A lifting arm's travel is limited by a rod that slides through a pivoting block. Collars on the rod meet buffers on the block's top and bottom. A brake cartridge in the block clamps the rod. Design the block.

Datum: where the rod's axis (z) crosses the pivot axis (y).

- Rod: 25 mm in diameter.
- Pivots: shoulder screws, shoulder 20 × 25 mm with an M16 thread 22 mm long, through two arms 15 mm thick whose inner faces are 106 mm apart.
- Buffers: 90 mm in diameter. Their seats lie at z = 30 and -30.
- Cartridge: 40 mm in diameter, lying along x from -22 to 120, with the rod passing through it.
- Load: 39 kN on one buffer.
- From upright, the block's top leans up to 7 degrees toward +x and 12 degrees toward -x.
- Indoors; 30 a year.

Three things cross in this block: the rod, the pivots and the cartridge. The buffer seats fix its height at 60 mm, and the 40 mm cartridge then leaves 10 mm of steel above and below. I make it 90 mm long, to back the whole buffer, and 104 mm wide, for 1 mm of play at each arm.

The width also has to hold the pivot threads. Each shoulder sinks 8.6 mm into the side, so the screw bears on a fitted recess, and its thread keeps it from tilting. The screw's tip ends 1.4 mm short of the cartridge's socket.

Each arm loads its screw with 19.5 kN, 12.8 mm outside the middle of the recess. The thread's middle lies 15.3 mm further in and holds that tilt with 16.3 kN, so the recess carries 35.8 kN on 20 × 8.6 mm, or 208 MPa. That is why I choose C45, which yields at about 300 MPa in this thickness. Bending across the hollow middle stays under 30 MPa.

It is sawn from flat bar, drilled 25.5 mm for the rod, and bored from one end for the cartridge. The socket stops at x = -22, which leaves a solid end wall 23 mm thick.

The part in FreeCAD (millimetres):

```python
"""Stop block. The rod passes through it and through the brake cartridge, which lies in a socket from behind."""

import FreeCAD as App
import Part
from FreeCAD import Vector

RUN = 0.05
STOP_BLOCK, STOP_ROD_D, STOP_ROD_PLAY = (90, 104, 60), 25, 0.5
CLAMP_D = 40
CLAMP_X = (-22, 120)
SHOULDER_D = 20
SHOULDER_SINK = 8.6

length, width, height = STOP_BLOCK

block = Part.makeBox(length, width, height, Vector(-length / 2, -width / 2, -height / 2))
cuts = [Part.makeCylinder((STOP_ROD_D + STOP_ROD_PLAY) / 2, height + 2, Vector(0, 0, -height / 2 - 1))]
for i in (-1, 1):
    cuts.append(Part.makeCylinder(SHOULDER_D / 2, SHOULDER_SINK,
                                  Vector(0, i * (width / 2 - SHOULDER_SINK), 0), Vector(0, i, 0)))
cuts.append(Part.makeCylinder(16 / 2, width + 2, Vector(0, -width / 2 - 1, 0), Vector(0, 1, 0)))
cuts.append(Part.makeCylinder((CLAMP_D + RUN) / 2, length, Vector(CLAMP_X[0], 0, 0), Vector(1, 0, 0)))

for tool in cuts:
    block = block.cut(tool)

result = block.removeSplitter()
Part.show(result)
```
